A roller valve tells the bottle conveyor that the packing head is down. It needs a bracket on the machine's far side rail.

Datum: the midpoint between the valve's two M5 screws, on its mounting face. The screws lie level, 39 mm apart along the machine, and the valve's foot is 5 mm thick. The rail's upright inner face is parallel to that face, 35 mm further out. It is 5 mm thick, with two clearance holes for M6 at datum height, 96 and 126 mm to the rear. The screws come from outside, and there is no reaching behind the bracket with a spanner.

The rail's top flange hangs 31 mm above the datum. An M8 bolt head stands 5.3 mm off the rail, 29 mm ahead. Allow 50 N downward on the valve, 13 mm inside its mounting face. Twenty a year.

The two mounting faces are parallel but 35 mm apart, so the bracket is a strip with a joggle. I bend it from 25 × 6 mm mild steel flat bar with an offset of 29 mm; the bar's own 6 mm makes up the rest.

The front level carries the valve and stays well clear of the M8 head. The rear level lies on the rail. All four holes are tapped, M5 for the valve and M6 for the rail, so no nuts are needed. The 6 mm bar is all the thread there is, enough for these small loads.

On edge, the bar reaches 12.5 mm above the datum and clears the flange. The valve's 50 N, 96 mm ahead of the first rail screw, bends it with 4.8 N m, or about 8 MPa, and twist adds about 9 MPa of shear. The bends have a 12 mm inside radius. Holes are drilled in a jig, and the stay is painted.

The part in FreeCAD (millimetres):

```python
"""Feed stay."""

import FreeCAD as App
import Part
from FreeCAD import Vector

NEAR, FAR = -1, 1
SIDES = (NEAR, FAR)
UP = Vector(0, 0, 1)
OUT = {NEAR: Vector(0, -1, 0), FAR: Vector(0, 1, 0)}

PILOT_BOLT = 19.5
FEED_BOLT_DX = (96, 126)

# Flat bar bent in the XY plane round the corners of its centre line.
CORNERS = [Vector(-28, 3, 0), Vector(36, 3, 0), Vector(76, 32, 0), Vector(138, 32, 0)]
RADIUS = 15
THICK = 6
WIDE = 25


def drill(shape, points, along, d, depth):
    """Tapped holes, cut at the nominal thread diameter."""
    return shape.cut([Part.makeCylinder(d / 2, depth, at, along) for at in points])


def bent(corners, radius, thick, wide):
    """Flat bar along its centre line."""
    normals = [UP.cross(b - a).normalize() for a, b in zip(corners, corners[1:])]
    before = normals[:1] + normals
    after = normals + normals[-1:]
    mitres = [(m + n) * (thick / 2 / (1 + m.dot(n))) for m, n in zip(before, after)]

    right = [p - v for p, v in zip(corners, mitres)]
    left = [p + v for p, v in zip(corners, mitres)]
    outline = right + left[::-1]
    profile = Part.Face(Part.makePolygon(outline + outline[:1]))
    bar = profile.translated(UP * (-wide / 2)).extrude(UP * wide)

    # the inside of each bend is tighter than the centre line, the outside wider
    for i in range(1, len(corners) - 1):
        turn = 1 if before[i].cross(after[i]).z > 0 else -1
        for point, r in ((left[i], radius - turn * thick / 2),
                         (right[i], radius + turn * thick / 2)):
            edges = [e for e in bar.Edges if e.CenterOfMass.distanceToPoint(point) < 0.001]
            bar = bar.makeFillet(r, edges)
    return bar


stay = bent(CORNERS, RADIUS, THICK, WIDE)
stay = drill(stay, [Vector(s * PILOT_BOLT, 0, 0) for s in SIDES], OUT[FAR], 5, THICK)
stay = drill(stay, [Vector(dx, CORNERS[-1].y - THICK / 2, 0) for dx in FEED_BOLT_DX], OUT[FAR], 6, THICK)

result = stay
Part.show(result)
```
